At the knee of a buoy's tripod mast, one part joins three legs below to three upright necks above. All are aluminium tubes, 41.3 mm across with a 3 mm wall, centred 170 mm from the axis at -90, 30 and 150°. The legs lean inward by 23.3° and end in level cuts. Antenna cables run inside two of them and must pass it. A side load of 350 N acts 183 mm above its underside. To change batteries, the slings of a tackle are passed round it between the legs and lift 33 kg. It stands in sun and rain; 30 a year.

Three tubes arrive at an angle and three leave upright, so a flat plate is the simplest joint: each tube gets a square or mitred end and a plain fillet weld. The plate is 6061, like the tubes, laser-cut and 6.35 mm thick.

A leaning leg's cut end is 45 mm long and reaches 192.5 mm from the axis. The 201 mm outer radius leaves 5.5 mm of flat for the weld, inside the rim's 3 mm rounding. At 198 mm only 2.5 mm would be left, less than the tube's wall. A 35 mm hole at each tube, just under the tube's bore, lets cables and water through.

The middle is open, 200 mm across, so that slings can pass round the remaining ring. That ring is 101 mm wide. If one sling takes all 33 kg halfway between two legs, 294 mm apart, the bending moment is 24 N m and the stress 36 MPa. Welded 6061 still yields at roughly 110 MPa.

Fresh from the laser, the ring's edges are square and can cut a loaded sling. The upper and lower edges of both rims are therefore rounded to 3 mm, all the way round, before the plate is welded.

CAD program (build123d, mm):

```python
"""Platform."""

from math import cos, radians, sin
from build123d import *

def sind(angle):
    return sin(radians(angle))


def cosd(angle):
    return cos(radians(angle))


def turned(x, y, angle):
    return x * cosd(angle) - y * sind(angle), x * sind(angle) + y * cosd(angle)


LIGHT_PLATE = 6.35
LOBES = (-90, 30, 150)
KNEE_R = 170
PLATFORM_R = 198
PLATFORM_HOLE_R = 100
MAST_WAY_D = 35
SLING_EDGE = 3  # both rims are rounded, so that they don't cut a sling


def holes(places, diameter):
    """Round holes as a sketch of their own, for the caller to cut out."""
    with BuildSketch() as sketch:
        with Locations(*places):
            Circle(diameter / 2)
    return sketch.sketch


def platform_outline():
    with BuildSketch() as sketch:
        Circle(PLATFORM_R + SLING_EDGE)  # the rounding lies outside the welds' room
        Circle(PLATFORM_HOLE_R, mode=Mode.SUBTRACT)
        add(holes([turned(KNEE_R, 0, lobe) for lobe in LOBES], MAST_WAY_D), mode=Mode.SUBTRACT)
    return sketch.sketch


sketch = platform_outline()
thickness = LIGHT_PLATE

with BuildPart() as part:
    extrude(sketch, amount=thickness)
    fillet([e for e in part.edges().filter_by(GeomType.CIRCLE) if e.radius > MAST_WAY_D], SLING_EDGE)  # the rims, not the cable holes

result = part.part
```
